- Closes the rear of a servo motor's frame and locates its shaft. Datum: frame end face z = 0, rearward positive; x right from behind, y up.
- Frame: 54 mm bore, 60 mm square, hollow corners; M3 threads at (-16.6, 26.4) and every 90° from there. 1 mm O-ring.
- Bearing: 22 mm outside, 6.88 to 7 mm wide, front face at z = -1.5. A flat plate clamps it: M2.5 at radius 15.2, 90°, 210° and 330°.
- Encoder holder: centred on 44 mm, seated at z = 5.3; M2 at radius 20, 30°, 150° and 270°; 1.9 mm peg at (-20, 0).
- Cover: seats at z = 3.5; M2 at ±(16.6, 26.4), M2.5 at ±(26.4, -16.6).
- Earth screw: M2.5, radius 20, 240°, from the front.
- Stator resin ends at z = -3.6, its fence (radius 14.5 to 15.5) at -1.2.
- Phase plug and socket: stand out of the resin to z = -1.3, radius 15.7 to 21.8, 70° to 97°. From there the 1.2 mm earth lead runs round at radius 20 to the earth screw.
- Load: 122 N across; thrust 148 N rearward, 48 N forward.
- Yearly need: 60,000.

Bearing and encoder must run true to each other, so their seats are cut in one part. A die casting in A380 gives the shape, and turning gives the spigot, bearing seat and 44 mm pad.

The bearing seat is 6.8 mm deep. The narrowest ring is 6.88 mm, so every ring stands proud and the plate always clamps it against the 2 mm lip. That plate takes the rearward thrust; the lip takes the forward one.

The front is cored out round a 27 mm boss, which makes room for the phase plug and the earth lead and leaves 4.8 mm of metal under the pad for the M2 and M2.5 threads. The rim is 3.5 mm thick. The spigot's groove is 0.8 mm deep, so the 1 mm O-ring is squeezed by 20%. All screw holes go right through, which keeps tapping simple.

CAD program (CadQuery, mm):

```python
"""Rear bracket. z runs rearward from the motor's mounting face: the frame's end face, z = 0 in the brief, is at FRAME_TO."""

import math
import cadquery as cq

SIDE = 60  # across the flats
HALF = SIDE / 2
HOLLOW_AT = 20  # the corners are hollowed from here outward, for the mounting bolts
HOLLOW_R = 5
EAR_R = 3
EAR_NEAR, EAR_FAR = 16.6, 26.4  # the screw in an ear, from the two centre planes
FRAME_TO = 52.5
BRACKET_TO = 56  # rear face of the rear bracket
TIE_SCREWS = [(-EAR_NEAR, EAR_FAR), (-EAR_FAR, -EAR_NEAR), (EAR_NEAR, -EAR_FAR), (EAR_FAR, EAR_NEAR)]  # M3, set like a pinwheel
LUG_SCREWS = [(EAR_NEAR, EAR_FAR), (-EAR_NEAR, -EAR_FAR)]  # M2, housing to rear bracket
LONG_SCREWS = [(-EAR_FAR, EAR_NEAR), (EAR_FAR, -EAR_NEAR)]  # M2.5, lid to rear bracket
M2, M25, M3, M4 = 2, 2.5, 3, 4
CLEAR = {M2: 2.4, M25: 2.9, M3: 3.4, M4: 4.5}
LEAD = 0.3  # lead-in chamfer of bores, spigots and journals
REAR_REGISTER = 54  # the frame's bore, which the spigot enters
STOCK = 0.4  # machining stock
CAST_DRAFT = 2
SPIGOT_L, SPIGOT_BORE, SPIGOT_PLAY = 2.7, 49.6, 0.03
GROOVE_W = 1.3
GROOVE_DEEP = 0.8
PAD_D, PAD_TO = 44, 57.8  # pilot of the optics holder
REAR_BOSS_D, REAR_LIP_D, REAR_LIP_T, REAR_FLOOR = 27, 18.5, 2, 53
EARTH_CIRCLE, EARTH_TURN = 20, 240  # radius and angle of the earth screw
REAR_BEARING = (8, 22, 7, 12.5)  # 608-2RS
REAR_SEAT_DEEP = 6.8  # a 608 is 6.88 to 7 wide: it always stands proud of the pad, and the retainer clamps it
REAR_BEARING_AT = PAD_TO - REAR_SEAT_DEEP
RETAINER_CIRCLE, RETAINER_TURN = 15.2, 90  # radius and angle of its three screws
HOLDER_CIRCLE = 20
HOLDER_TURN = 30
CLOCK_AT = (-HOLDER_CIRCLE, 0)
CLOCK_D = 1.9


def polar(radius, degrees):
    return radius * math.cos(math.radians(degrees)), radius * math.sin(math.radians(degrees))


def section(corners):
    """A half section (radius, z), revolved about the axis."""
    return cq.Workplane("XZ").polyline(corners).close().revolve(360, (0, 0), (0, 1))


RETAINER_SCREWS = [polar(RETAINER_CIRCLE, RETAINER_TURN + 120 * k) for k in range(3)]
HOLDER_SCREWS = [polar(HOLDER_CIRCLE, HOLDER_TURN + 120 * k) for k in range(3)]
EARTH_AT = polar(EARTH_CIRCLE, EARTH_TURN)

# the plate: a square with hollowed corners, its rim drafted from the die's parting line
body_corners = [
    (HALF, HOLLOW_AT), (HOLLOW_AT, HOLLOW_AT), (HOLLOW_AT, HALF),
    (-HOLLOW_AT, HALF), (-HOLLOW_AT, HOLLOW_AT), (-HALF, HOLLOW_AT),
    (-HALF, -HOLLOW_AT), (-HOLLOW_AT, -HOLLOW_AT), (-HOLLOW_AT, -HALF),
    (HOLLOW_AT, -HALF), (HOLLOW_AT, -HOLLOW_AT), (HALF, -HOLLOW_AT),
]
body = (
    cq.Sketch()
    .polygon([*body_corners, body_corners[0]])
    .vertices("not(<X or >X or <Y or >Y)")
    .fillet(HOLLOW_R)
    .reset()
    .vertices("<X or >X or <Y or >Y")
    .fillet(EAR_R)
    .reset()
)
plate = (
    cq.Workplane("XY", origin=(0, 0, FRAME_TO - STOCK))
    .placeSketch(body)
    .extrude(BRACKET_TO - FRAME_TO + 2 * STOCK, taper=CAST_DRAFT)
    .intersect(
        cq.Workplane("XY", origin=(0, 0, FRAME_TO))
        .box(SIDE, SIDE, BRACKET_TO - FRAME_TO, centered=(True, True, False))
    )
)

# bearing boss, spigot with its O-ring groove, and pad
spigot_end, boss_end = FRAME_TO - SPIGOT_L, REAR_BEARING_AT - REAR_LIP_T
crest, root = (REAR_REGISTER - SPIGOT_PLAY) / 2, REAR_REGISTER / 2 - GROOVE_DEEP
boss, pad, seat = REAR_BOSS_D / 2, (PAD_D - SPIGOT_PLAY) / 2, REAR_BEARING[1] / 2
hub = section([
    (0, boss_end),
    (boss, boss_end),
    (boss, spigot_end),
    (crest - LEAD, spigot_end),
    (crest, spigot_end + LEAD),
    (crest, FRAME_TO - GROOVE_W),
    (root, FRAME_TO - GROOVE_W),
    (root, FRAME_TO),
    (pad, FRAME_TO),
    (pad, PAD_TO - LEAD),
    (pad - LEAD, PAD_TO),
    (0, PAD_TO),
])

# the cast hollow between boss and spigot
lean = 0.35
hollow = section([
    (boss - lean, boss_end),
    (SPIGOT_BORE / 2, boss_end),
    (SPIGOT_BORE / 2 - lean - 0.1, REAR_FLOOR),
    (boss + 0.1, REAR_FLOOR),
]).faces(">Z").edges().fillet(1)

bearing_seat = section([
    (0, REAR_BEARING_AT),
    (seat, REAR_BEARING_AT),
    (seat, PAD_TO - 2 * LEAD),
    (seat + LEAD, PAD_TO),
    (0, PAD_TO),
]).faces("<Z").edges().fillet(0.2)

bracket = plate.union(hub).cut(hollow).cut(bearing_seat)

for diameter, spots in (
    (REAR_LIP_D, [(0, 0)]),
    (CLEAR[M3], TIE_SCREWS),
    (M25, [*LONG_SCREWS, *RETAINER_SCREWS, EARTH_AT]),
    (M2, [*LUG_SCREWS, *HOLDER_SCREWS]),
    (CLOCK_D + 0.1, [CLOCK_AT]),
):
    bracket = bracket.cut(
        cq.Workplane("XY", origin=(0, 0, PAD_TO))
        .pushPoints(spots)
        .circle(diameter / 2)
        .extrude(boss_end - 1 - PAD_TO)
    )

result = bracket
```
